In a walking toy robot, each arm swings with the hip below it. This part carries the motion up through the torso; 600,000 are needed a year.

Positions are from the middle of the hip lever's pin.

- Below: a plain 3 mm acetal pin, across the robot. The free width there is 1.5 mm to the inner side and 1.4 to the outer.
- Above: a 3.4 mm acetal ball on the shoulder's crank, 14.5 mm forward and 60.1 up. The free width is 2.3 mm inward and 2.4 outward.
- The ball moves 1.7 mm up and down from there, at 1 to 2 Hz. Its axis is tilted by 14°, so it also shifts 0.4 mm sideways.
- Load: 8.5 N, push or pull, limited by a slipping clutch.
- In assembly the ball arrives from the front, unseen, and must find its place without a tool. Other parts keep it there; one is a rib behind the fork, 4.5 mm behind the ball's middle.

Both ends slide on acetal without grease. That pair wears faster than acetal on steel and can squeak, but at the pin 8.5 N on 3 x 2.4 mm is only 1.2 MPa, at about 4 mm/s, so acetal will do there. The ball is the harder case. In a pull it touches the flat of the slot only at a spot, 0.38 mm across at 8.5 N. That makes 75 MPa, about where acetal starts to dent. The load is that high only when the clutch slips, but how fast the slot wears is still to be tested on the first toys. If it wears loose, or if they squeak, this part needs a grade with PTFE. One flat moulding does the job.

The lower end is a 3.2 mm eye, 6 mm across outside, on the 3 mm pin. The upper end is a fork open to the front. Its slot is 3.6 mm high, 0.2 more than the ball, and lets the ball shift sideways and tilt. The mouth flares to 5.4 mm, so that the ball finds it blind.

The bar between is 3.6 x 2.4 mm, and pushing decides its size. Over 61.8 mm it buckles at π² x 2800 MPa x 4.15 mm⁴ / 61.8² = 30 N, against 8.5 N. Its 2.4 mm fits the narrow gap at the lower pin.

The head is thicker, 3.8 mm, to keep the ball covered as it shifts. Behind the slot 2.1 mm of material takes the push of assembly. It ends 0.6 mm short of the rib, so the fork can't slip back off the ball.

The model, in CadQuery:

```python
"""Pushrod. Its head is a fork that falls over the crank's ball as the pelvis is laid in the chest.
The middle of the hip lever's pin is at (0, 8, 141) here; -y is forward and +z is up."""

import math
import cadquery as cq

PLAY = 0.2
HIP = (0, 141)
SHOULDER, SHOULDER_TILT = (28.6, 206), 14  # (x, z) where the swing axis leaves the torso, and its rise
LEVER_ARM = 8
LEVER_PIN = 3
ROD_THICK, ROD_X, ROD_WIDTH = 2.4, 8.9, 3.6
FORK_WIDTH, FORK_HEIGHT, FORK_REACH, FORK_BACK = 3.8, 7, 2.8, 3.9  # the pushrod's head, and how far it reaches in front of the crank's ball and behind it.
CRANK_ARM = 6.5
BALL_D = 3.4


def tan(degrees):
    return math.tan(math.radians(degrees))


ROD_FOOT = (HIP[0] + LEVER_ARM, HIP[1])
ROD_HEAD = (-CRANK_ARM, SHOULDER[1] + (ROD_X - SHOULDER[0]) * tan(SHOULDER_TILT))

(y, z), gap = ROD_HEAD, BALL_D + PLAY
length = math.dist(ROD_FOOT, ROD_HEAD)
lean = math.degrees(math.atan2(z - ROD_FOOT[1], y - ROD_FOOT[0]))

rod = (
    cq.Workplane("YZ")
    .moveTo((ROD_FOOT[0] + y) / 2, (ROD_FOOT[1] + z) / 2)
    .slot2D(length + ROD_WIDTH, ROD_WIDTH, lean)
    .extrude(ROD_THICK / 2, both=True)
)
foot = cq.Workplane("YZ").moveTo(*ROD_FOOT).circle(3).extrude(ROD_THICK / 2, both=True)
fork = (
    cq.Workplane("YZ")
    .moveTo(y + (FORK_BACK - FORK_REACH) / 2, z)
    .rect(FORK_REACH + FORK_BACK, FORK_HEIGHT)
    .extrude(FORK_WIDTH / 2, both=True)
    .edges("|X")
    .fillet(0.8)
)
mouth = (
    cq.Workplane("YZ")
    .moveTo(y - FORK_REACH, z)
    .slot2D(2 * FORK_REACH + gap, gap)
    .extrude(FORK_WIDTH, both=True)
)
funnel = (
    cq.Workplane("YZ")
    .moveTo(y - FORK_REACH - gap / 2 + 0.9, z)
    .polygon(4, 2 * gap)
    .extrude(FORK_WIDTH, both=True)
)
pin_hole = (
    cq.Workplane("YZ")
    .moveTo(*ROD_FOOT)
    .circle((LEVER_PIN + PLAY) / 2)
    .extrude(FORK_WIDTH, both=True)
)

result = rod.union(foot).union(fork).cut(mouth).cut(funnel).cut(pin_hole)
```
